This is the upper surface of an unmanned aircraft's centre wing, in one piece from x = -562 to 562. Chord is 326 mm; the section is a four-digit aerofoil, 13% thick with 2% camber and a trailing edge 2.6 mm thick.

It is carried by ribs no more than 115 mm apart and by seven spanwise stringers no more than 41 mm apart. At the leading edge it meets the lower skin on the chord line, over a 9 mm wooden dowel; at the trailing edge the two skins meet again. Eight wing bolts are fitted from above, at x = ±70 and ±515, 249 and 99 mm ahead of the trailing edge. Their sleeves have 12 mm flanges and seat inside the wing.

Suction at 5 g may reach 3 kPa locally. The surface stands in sun and rain. We need 40 a year, and tooling money is short.

A smooth, shallow, open shell in 40 copies a year suits vacuum forming: one cheap tool and no undercut, since the skin stops at the chord line. I take ABS, which forms and glues well, and paint it against the sun.

A 30 mm aluminium tube spar through the ribs carries the wing's bending, and the ribs and stringers support the skin, so the skin only has to hold its shape between them. At 1.2 mm, a strip spanning 41 mm under 3 kPa bows about 0.35 mm even if its edges are free to turn, and less once it is glued down. That makes a sandwich skin unnecessary.

The router trims the edges. It leaves 0.1 mm off the chord line at the nose, half of the bond with the lower skin. It also cuts eight 13 mm holes, which pass the sleeves' 12 mm flanges and then the bolts. No bolt clamps the plastic.

The model, in build123d:

```python
"""Centre upper skin."""

from build123d import *

GLUE = 0.15  # bond line
PLY = 3
SLEEVE_D = 8
SLEEVE_FLANGE = (12, 2)
SKIN_SPLIT = 0.1
WING = Pos(0, 942, 429) * Rot(-3.3, 0, 0)
WING_FOIL = (0.13, 0.02, 1.3)  # thickness, camber, half of the trailing edge
ROOT_CHORD, TIP_CHORD, BREAK_X, TIP_X, BREAK_GAP = 326, 236, 562, 1400, 0.4
SKIN = 1.2
POWER_WAY = (-285, 3)
SIGNAL_WAY = (-135, 6)
POWER_WAY_D = 24
WAY_X = 28
OUTER_RIBS = {"root": BREAK_X + BREAK_GAP, "pin": 602, "inner": 715, "aileron": 819.5, "inner hinge": 945, "servo": 1111, "outer hinge": 1225.5, "tip": 1384.5}  # inboard faces
HINGE = (-80, 4.5)
COVE_Y = -86.5
HORN_X = 1071
AILERON_BAY = (OUTER_RIBS["aileron"] + PLY, OUTER_RIBS["tip"])
ROUTER_BIT = 3.175
LAMP = (1370, -192)
LATCH = (-172, 0)
LATCH_X = 541.4
LATCH_TAB = (14, 45)
BOOM_X = 515
BOOMS = Pos(0, 208, 415) * Rot(-1.7, 0, 0)
WING_BOLTS = (485, 635)
WING_BOLT_X = 70
BOLT_SEAT_Z = 38
BOOM_WAY_Y = 449
BOOM_WAY_D = 22
BOOM_SOCKET_Z = 29
AILERON_ROD = 100
COVER = (-52, 36, -20, 34)


def slab(x0, x1, y0, y1, z0, z1):
    return Solid.make_box(abs(x1 - x0), abs(y1 - y0), abs(z1 - z0), Plane((min(x0, x1), min(y0, y1), min(z0, z1))))


def remove(*tools):
    add(list(tools), mode=Mode.SUBTRACT)


def foil_point(chord, root, side, shape):
    """A point of a four-digit aerofoil, at root squared of the chord behind the leading edge; the trailing edge is the origin."""
    (thickness, camber, edge), u = shape, root * root
    half = 5 * thickness * chord * (0.2969 * root - 0.126 * u - 0.3516 * u ** 2 + 0.2843 * u ** 3 - 0.1036 * u ** 4) + edge * u
    return Vector(0, chord * (u - 1), 4 * camber * chord * u * (1 - u) + side * half)


def foil_curve(chord, side, inset=0, shape=WING_FOIL, upto=1):
    roots = [upto * (k / 18) ** 1.4 for k in range(19)]
    points = [Vector(0, inset - chord, 0)]
    for root in roots[1:]:
        point = foil_point(chord, root, side, shape)
        way = (foil_point(chord, root + 1e-6, side, shape) - point).normalized()
        points.append(point + (Vector(0, way.Z, -way.Y) if root < upto else Vector(0, 0, -1 / way.Y)) * (inset * side))
    return Edge.make_spline(points, parameters=roots)


def chord_at(x):
    return ROOT_CHORD - (ROOT_CHORD - TIP_CHORD) * max(x - BREAK_X, 0) / (TIP_X - BREAK_X)


def wing_bolt(x, y):
    """The seat of a wing bolt, in the wing's coordinates."""
    return WING.inverse() * BOOMS * Pos(x, y, BOLT_SEAT_Z)


def boom_socket(x):
    """The mouth of the socket over a boom, in the wing's coordinates; z points out of it."""
    return WING.inverse() * BOOMS * Pos(x, BOOM_WAY_Y, BOOM_SOCKET_Z) * Rot(180, 0, 0)


def skin(x0, x1, side):
    sections = []
    for x in (x0, x1):
        outer, inner = (foil_curve(chord_at(x), side, inset) for inset in (0, SKIN))
        sections.append(Pos(x, 0, 0) * Wire([outer, Edge.make_line(outer @ 1, inner @ 1), inner, Edge.make_line(inner @ 0, outer @ 0)]))
    return Solid.make_loft(sections, ruled=True)


def routed(x, y, width, length):
    with BuildSketch() as outline:
        with Locations((x, y)):
            if length:
                RectangleRounded(width, length, ROUTER_BIT / 2 + 0.1)
            else:
                Circle(width / 2)
    return Solid.extrude(Pos(0, 0, -50) * outline.sketch.face(), (0, 0, 100))


def skin_cuts(outer, side):
    """What the router takes out of a skin: x, y, width and length, or a diameter and 0."""
    if not outer:
        bolts = [wing_bolt(s * x, y).position for s in (1, -1) for x in (WING_BOLT_X, BOOM_X) for y in WING_BOLTS]
        if side > 0:
            return [(at.X, at.Y - 0.6, SLEEVE_FLANGE[0] + 1, 0) for at in bolts]
        ways = [(s * x, y, d, 0) for s in (1, -1) for x, y, d in ((WAY_X, POWER_WAY[0], POWER_WAY_D), (BOOM_X, boom_socket(0).position.Y, BOOM_WAY_D), (WAY_X, SIGNAL_WAY[0], 12))]
        return [*((at.X, at.Y + 0.3, SLEEVE_D + 1, 0) for at in bolts), *ways, *((s * (LATCH_X - 1.5), LATCH[0], 11.5, LATCH_TAB[0] + 3) for s in (1, -1))]
    aileron = [(sum(AILERON_BAY) / 2, COVE_Y + 50, AILERON_BAY[1] - AILERON_BAY[0], 100)]
    x0, x1, y0, y1 = COVER
    bay = aileron_servo().position
    return aileron if side > 0 else [(bay.X + (x0 + x1) / 2, bay.Y + (y0 + y1) / 2 + 0.6, x1 - x0 + 1.4, y1 - y0 + 1.4), (*LAMP, 7, 0), *aileron]


def aileron_servo():
    return Pos(HORN_X - 3, HINGE[0] - AILERON_ROD, HINGE[1])


outer = False
side = 1

with BuildPart() as panel:
    add(skin(BREAK_X + BREAK_GAP, TIP_X - GLUE, side) if outer else skin(-BREAK_X, BREAK_X, side))
    remove(slab(-TIP_X, TIP_X, -ROOT_CHORD - 1, -TIP_CHORD / 2, -SKIN_SPLIT, SKIN_SPLIT))
    remove(*(routed(*cut) for cut in skin_cuts(outer, side)))

result = panel.part
```
